Each end idler of a tracked mower is set by two M10 rods, one on each leg of the track beam. Design the fixed point that a rod pulls or pushes against. There are eight on a machine, 3,200 a year.

Take the outer face of the leg as datum. The rod runs parallel to it, 14 mm out. The leg is 4 mm thick and has an upright slot, 15.4 mm high and 6.4 mm along the rod, level with the rod's axis. A flange nut with a 21.8 mm flange clamps from each side. The load is 1.5 kN along the rod, either way: half of an idler's load when the machine reverses uphill at full torque, with track tension included. It lives in packed mud.

The rod's pull bends the lug about its root, so thickness matters most. In 6 mm S235 and 28 mm wide, the root has a section modulus of 28 × 6² / 6 = 168 mm³. The load gives 1,500 × 14 / 168 = 125 MPa, a little over half of yield.

A plain laser-cut plate does this. It stands 26 mm out, so both nut flanges sit fully on it with 1 mm over at the outer edge. At the root they come within 3.1 mm of the leg, or 2.6 mm if the rod lies over in its hole, so the fillet weld along each face must have legs of no more than 2.5 mm; a 4 mm one would lift the nuts. Its 1.8 mm throat carries the bending at 1,500 × 14 / (6 × 28 × 1.8) = 69 MPa, which is easy for a weld in S235. The hole is 11 mm, which lets the rod find its own line when the idler is squared up. The outer corners have an 8 mm radius.

The tenon, 15 mm long, goes 3.5 mm into the leg. It fixes the rod's height on all eight lugs without measuring, and the weld fills the recess behind it.

The part in CadQuery (millimetres):

```python
"""Tension lug."""

import cadquery as cq

PLATE = 4
TENON_L = 15
TENON_SHORT = 0.5
CLEAR = {3: 3.4, 4: 4.5, 5: 5.5, 6: 6.6, 8: 9, 10: 11}
LUG_T = 6
LUG_W = 28
LUG_OUT = 26
ROD_OUT = 14


def tenon(deep):
    """A tenon, so deep, in the middle of the edge at x = 0."""
    out = deep - TENON_SHORT
    return cq.Workplane("XY").box(out, TENON_L, LUG_T, centered=(False, True, True)).translate((-out, 0, 0))


lug = (
    cq.Workplane("XY")
    .box(LUG_OUT, LUG_W, LUG_T, centered=(False, True, True))
    .edges("|Z and >X")
    .fillet(8)
    .union(tenon(PLATE))
    .faces(">Z")
    .workplane(origin=(ROD_OUT, 0, 0))
    .hole(CLEAR[10])
)

result = lug
```
